- Role: the fixed part of a flat outrunner motor for a drone. It holds the stator and the shaft's bearings and stands on the arm.
- Datum: the face that stands on the arm; heights go up from it.
- Arm: sheet 3 thick with a 36.1 hole and four M5 screws on a 50 circle, each reaching 12 into the base.
- Stator: bore 88, 30 high, from height 6. Its coils begin at radius 48 and at height 3. Three 6 mm leads leave downward at radius 51.
- Bearings: two of 17 x 35 x 10 with a 6 mm spacer, from height 7, held by a bore circlip 35 x 1.5.
- The rotor turns round the stator with an air gap of 0.5. Its ring, 148 across, begins at height 3; its shaft flange, 34 across, at height 39.
- Thrust 445 N either way, torque 22 N m.
- Cooling air must reach the coils from below.
- 800 a year, outdoors.

The air gap of 0.5 decides the process. Bearing bore and stator seat must run true to each other, so both are turned in one chucking, from 6061-T6, which is light and carries heat away from the stator.

Thrust one way rests on a shoulder at height 7, and the other way on the circlip, whose 37 groove starts at 33. The stator is bonded on a seat of 87.95 and stands on a step at height 6. The glue sees 22,000 / (44 x π x 88 x 30) = 0.06 MPa.

The plate is only 2 thick, which leaves 1 under the turning ring. Two rings of windows in it admit air to the coils, and the leads leave through the inner ring.

Between the bearing tower and the stator's seat, milling leaves four spokes, 12 wide. They hold the M5 threads, 16 deep, with 3.5 of metal on each side. A pilot of 35.9 centres the motor on the arm.

The part in CadQuery (millimetres):

```python
"""Motor base."""

import cadquery as cq

MOTOR_D, BASE_T, BASE_PILOT_D, BASE_PILOT_H, MOTOR_PCD = 148, 2, 36, 2, 50
BASE_WINDOWS = ((46.5, 55.5, 6), (58, 71, 12))  # inner radius, outer radius, count
BASE_RIB, SPOKE_W, POCKET_R = 3, 12, (23, 41)
STATOR_BORE = 88
STATOR_Z = 6
STATOR_H = 30
STATOR_STEP_D = 92
BEARING, BEARING_Z, BEARING_GAP = (17, 35, 10), 7, 6  # 6003
TOWER_TOP = 36.5
TOWER_BORE = 31
CLIP_GROOVE = (37, 1.6)
BASE_THREAD_L = 16
BEARING_TOP = BEARING_Z + 2 * BEARING[2] + BEARING_GAP


def turned(*profile):
    """A solid of revolution about Z from (diameter, z) corners."""
    return (
        cq.Workplane("XZ")
        .polyline([(d / 2, z) for d, z in profile])
        .close()
        .revolve(360, (0, 0, 0), (0, 1, 0))
    )


def windows(inner, outer, count, rib, corner, height):
    """A ring of windows between ribs."""
    ribs = (
        cq.Workplane("XY")
        .polarArray((inner + outer) / 2, 180 / count, 360, count)
        .rect(outer - inner + 8, rib)
        .extrude(height)
    )
    return (
        cq.Workplane("XY")
        .circle(outer)
        .circle(inner)
        .extrude(height)
        .cut(ribs)
        .edges("|Z")
        .filter(lambda e: abs(e.Center().y) > 1e-6)
        .fillet(corner)
    )


def base_profile():
    seat, clip, top, pilot, stator, tower = BEARING[1], BEARING_TOP + CLIP_GROOVE[1], STATOR_Z + STATOR_H, BASE_PILOT_D - 0.1, STATOR_BORE - 0.05, 2 * POCKET_R[0] - 1
    return [(TOWER_BORE, -BASE_PILOT_H), (pilot - 1, -BASE_PILOT_H), (pilot, 0.5 - BASE_PILOT_H), (pilot, 0), (MOTOR_D - 1, 0), (MOTOR_D, 0.5), (MOTOR_D, BASE_T),
            (STATOR_STEP_D, BASE_T), (STATOR_STEP_D, STATOR_Z), (stator, STATOR_Z), (stator, top - 0.8), (stator - 1.6, top), (tower, top), (tower, TOWER_TOP), (seat + 1, TOWER_TOP),
            (seat, TOWER_TOP - 0.5), (seat, clip), (CLIP_GROOVE[0], clip), (CLIP_GROOVE[0], BEARING_TOP), (seat, BEARING_TOP), (seat, BEARING_Z), (TOWER_BORE, BEARING_Z)]


def base_windows():
    """Each ring of openings, as high as it reaches."""
    return [windows(inner, outer, count, BASE_RIB, 3, BASE_T) for inner, outer, count in BASE_WINDOWS] + [windows(*POCKET_R, 4, SPOKE_W, 5.5, STATOR_Z + STATOR_H)]


p = turned(*base_profile())
for ring in base_windows():
    p = p.cut(ring)

threads = (
    cq.Workplane("XY")
    .polarArray(MOTOR_PCD / 2, 45, 360, 4)
    .circle(2.5)
    .extrude(BASE_THREAD_L)
)

result = p.cut(threads)
```
